A toothed belt in a robot's wrist drive needs a guide on the reducer side of its pulley. The pulley's teeth must be cut right through to that side, so the guide has to be a separate piece.

Datum: the end face of the reducer's hollow shaft, whose head is 34 mm across. The pulley is 43.4 mm over its teeth. It has a 21 mm spigot that enters the shaft, and six M3 screws on a 27.5 mm circle clamp it there. Our piece goes between the two, in a gap of 1 mm. The back of the running belt lies at a radius of 23.4 mm. The reducer's case is 6 mm behind the datum.

Speed reaches 5,900 rpm, and the belt only brushes against the guide. Indoor air, closed cover, 400 a year.

The guide is a flat ring, held by the pulley's own screws, so it needs no fastening of its own.

It is 1 mm thick to fill the gap. Sheet steel, DC01, stays stiff at that thickness where the rim stands free past the shaft's head. Zinc plating keeps it from rusting against the belt.

The outside diameter is 48.4 mm. That is 2.5 mm above the teeth all round and 0.8 mm above the belt's back, so the belt can't climb over it.

The centre hole is 21.2 mm, a close fit on the 21 mm spigot, which keeps the ring from running out at speed. Six 3.4 mm holes pass the screws. Between them and the centre hole 1.4 mm of metal remains, enough for a ring that is clamped there. A laser cuts everything in one pass.

CAD program (CadQuery, mm):

```python
"""Pulley flange."""

import math
import cadquery as cq

CLEAR = {3: 3.4}
WAVE_PITCH = dict(way=21, in_pcd=27.5)
BELT = dict(pitch=5, land=0.57)  # HTD 5M
PULLEY_FLANGE = 1


def pitch_radius(teeth):
    return teeth * BELT["pitch"] / math.tau


WRIST_TEETH = 28  # on all four wrist pulleys
WRIST_PULLEY_D = round(2 * (pitch_radius(WRIST_TEETH) - BELT["land"]), 2)
PULLEY_FLANGE_D = WRIST_PULLEY_D + 5

flange = (
    cq.Workplane("XY")
    .circle(PULLEY_FLANGE_D / 2)
    .circle(WAVE_PITCH["way"] / 2 + 0.1)
    .polarArray(WAVE_PITCH["in_pcd"] / 2, 0, 360, 6)
    .circle(CLEAR[3] / 2)
    .extrude(PULLEY_FLANGE)
)

result = flange
```
